- Carries the pin that ends the swing of two wheel cranks on a tracked underwater chassis.
- Datum: the axis of the stainless steel (316) pivot shaft on which it sits. The shaft is 30 mm thick here and free for 60 mm of its length.
- The pin is 20 mm thick, parallel to the shaft and 60 mm below it.
- A crank strikes the pin with up to 3.4 kN, shock included. The force acts square to the line from shaft to pin, up to 54 mm beyond the bracket's face.
- The wheels leave 32 mm free on each side of that line at the pin's height.
- Wet, silty, and never serviced.
- 240 a year.

The pin sticks out sideways, so a blow on it stresses the bracket more in twist than in bending. With a 10 mm plate the lever to mid-thickness is 59 mm, and the twist is 3.4 kN × 59 mm = 200 N m.

The weakest full section lies just above the pin's hole, where the plate is 42 mm wide. There the shear stress is about 200,000 / (0.285 × 42 × 10²) = 167 MPa, against about 205 MPa at yield for S355. An 8 mm plate would reach about 250 MPa and yield, so 10 mm it is.

The outline runs round two circles, 25 mm in radius at the shaft and 20 mm at the pin. That leaves about 10 mm of metal round each hole and 12 mm of air to the wheels. Both holes have 0.4 mm of play, and shaft and pin are welded in, the stainless shaft with 309L wire. A flat profile with two plain holes needs only the laser to shape it.

The part in FreeCAD (millimetres):

```python
"""Stop bracket. The shaft's axis is Z, and +X points down, to the pin."""

import math
import FreeCAD as App
import Part
from FreeCAD import Vector

STOP_R = 60
STOP_D = 20
BRACKET_T = 10


def polar(r, angle):
    return Vector(r * math.cos(math.radians(angle)), r * math.sin(math.radians(angle)), 0)


PIVOT_D = 30


def make_stop_bracket():
    pivot_r = PIVOT_D / 2 + BRACKET_T
    pin_r = STOP_D / 2 + BRACKET_T
    pin = Vector(STOP_R, 0, 0)

    # Both straight sides touch the two circles at this angle from +X
    touch = math.degrees(math.acos((pivot_r - pin_r) / STOP_R))
    pivot_low, pivot_high = polar(pivot_r, -touch), polar(pivot_r, touch)
    pin_low, pin_high = pin + polar(pin_r, -touch), pin + polar(pin_r, touch)

    outline = Part.Wire([
        Part.LineSegment(pivot_low, pin_low).toShape(),
        Part.Arc(pin_low, pin + Vector(pin_r, 0, 0), pin_high).toShape(),
        Part.LineSegment(pin_high, pivot_high).toShape(),
        Part.Arc(pivot_high, Vector(-pivot_r, 0, 0), pivot_low).toShape(),
    ])
    bracket = Part.Face(outline).extrude(Vector(0, 0, BRACKET_T))
    bracket = bracket.cut(Part.makeCylinder(PIVOT_D / 2 + 0.2, BRACKET_T))
    return bracket.cut(Part.makeCylinder(STOP_D / 2 + 0.2, BRACKET_T, pin))


result = make_stop_bracket()
Part.show(result)
```
